Design the hand grip on the stacker's tiller, as two halves that meet on the arm's mid-plane; 200 halves a year. Heights are from the grip's foot, widths from the arm's axis.

A cradle on the arm holds the lower edge. It is 26.4 mm deep, and its inside follows (±30, 0), (±128, 36), (±174, 92) and (±176, 142). One screw from each side clamps it 17 mm off the axis at height 13.

A bought switch unit, 80 mm wide, sits between the hands on a seat at height 116. Its thumbwheels reach out to ±72 mm over the grip's faces, from 14 mm off the mid-plane. Its two tabs lie on the grip's faces, with screws at ±17 mm, height 94. Its 5 mm lead comes up from the arm.

Operators in gloves steer with either hand and may tug with 300 N. It gets dropped tools, oil and sweat.

A closed loop for each hand guards the fingers and can be held from any side. Each opening is about 94 mm wide, for a gloved hand. The grip is 26 mm thick, so it fits the cradle with a little play.

Both halves are the same. Each screw that joins them passes one half and cuts its thread in the other, so clearance holes and pilots swap sides about the axis. One tool then makes both, which matters at 200 a year.

PA6-GF30 stands up to oil and knocks and holds self-cut threads. Walls are 3 mm, with 3 degrees of draft from the parting plane and rounded outer edges for the hand. Posts inside carry the screws. The switch unit drops into a notch between the loops, and a 12 mm way at foot and seat lets its lead through.

The model, in CadQuery:

```python
"""Grip shell. Both loops and the console between them. Each screw that joins the shells passes one and cuts its thread in the other; the switch unit's screws cut theirs in the shell they enter.

x runs across the arm and y up it from the tiller's hinge, so the grip's foot is at y = 572. The shells part at z = 0."""

from math import radians, sin, tan
import cadquery as cq

SIDES = (1, -1)
CLEAR = {3: 3.4, 4: 4.5, 5: 5.5, 6: 6.6, 8: 9, 10: 11, 12: 13.5, 16: 17.5}
MOULD_WALL, MOULD_DRAFT = 3, 3
GRIP_T = 26


def outline(corners):
    """The closed outline with corners (x, y, radius)."""
    points, sketch = [cq.Vector(c[0], c[1]) for c in corners], cq.Workplane("XY")
    for k, (p, corner) in enumerate(zip(points, corners)):
        back, on = (points[k - 1] - p).normalized(), (points[(k + 1) % len(points)] - p).normalized()
        radius, half = corner[2], back.getAngle(on) / 2
        start, end = p + back * (radius / tan(half)), p + on * (radius / tan(half))
        middle = p + (back + on).normalized() * (radius / sin(half) - radius)
        sketch = sketch.lineTo(start.x, start.y) if k else sketch.moveTo(start.x, start.y)
        sketch = sketch.threePointArc(middle, end)
    return sketch.close()


def mirrored(*half):
    """The corners of an outline that is symmetric about its second axis."""
    return [*half, *((-c[0], *c[1:]) for c in half[::-1] if c[0])]


GRIP_FOOT, POD_Z, POD_HALF, SHELL_R = 572, 688, 40, 7
GRIP_SCREW = (17, GRIP_FOOT + 13)
LOOP_SCREW = (100, 734)
LOOP_SEAT = 4
POD_SCREWS = [(s * 17, POD_Z - 22) for s in SIDES]
GRIP_LOWER = [(30, GRIP_FOOT, 20), (128, 608, 70), (174, 664, 60)]
GRIP_OUTLINE = mirrored(*GRIP_LOWER, (176, 731, 28), (POD_HALF + 0.5, 760, 9), (POD_HALF + 0.5, POD_Z, 1))
GRIP_LOOP = [(59, 622, 16), (118, 632, 45), (152, 670, 30), (153, 709, 12), (60, 730, 6)]


def drafted(corners, inset, depth, taper=MOULD_DRAFT):
    sketch = outline(corners)
    if inset:
        sketch = sketch.offset2D(-inset)
    return sketch.extrude(depth, taper=taper)


def cone(d, at, low, high, lean):
    """A boss or a cored hole, d across at low, that widens upward."""
    return cq.Solid.makeCone(d / 2, d / 2 + (high - low) * tan(radians(lean)), high - low, cq.Vector(*at, low), cq.Vector(0, 0, 1))


def grip_body(inset=0):
    loop = drafted(GRIP_LOOP, -inset, GRIP_T / 2, -MOULD_DRAFT)
    return (
        drafted(GRIP_OUTLINE, inset, GRIP_T / 2 - inset)
        .cut(loop)
        .cut(loop.mirror("YZ"))
        .faces(">Z")
        .edges()
        .fillet(SHELL_R - inset)
    )


pilots = [(-y, z) for y, z in (GRIP_SCREW, LOOP_SCREW)]

room = grip_body(MOULD_WALL)
for d, places in ((8, pilots + POD_SCREWS), (9, [GRIP_SCREW]), (13, [LOOP_SCREW])):
    for at in places:
        room = room.cut(cone(d, at, 0, GRIP_T, 1))

part = grip_body().cut(cone(8.6, LOOP_SCREW, LOOP_SEAT, GRIP_T, 1)).cut(room)
for d, places, depth in ((3.3, pilots, GRIP_T / 2 - 2), (3.3, POD_SCREWS, GRIP_T), (CLEAR[4], [GRIP_SCREW, LOOP_SCREW], GRIP_T)):
    part = part.cut(cq.Workplane("XY").pushPoints(places).circle(d / 2).extrude(depth))
for z in (GRIP_FOOT, POD_Z):  # the cable's way
    part = part.cut(cq.Workplane("XZ", origin=(0, z - 6, 0)).circle(12 / 2).extrude(-12))

result = part
```
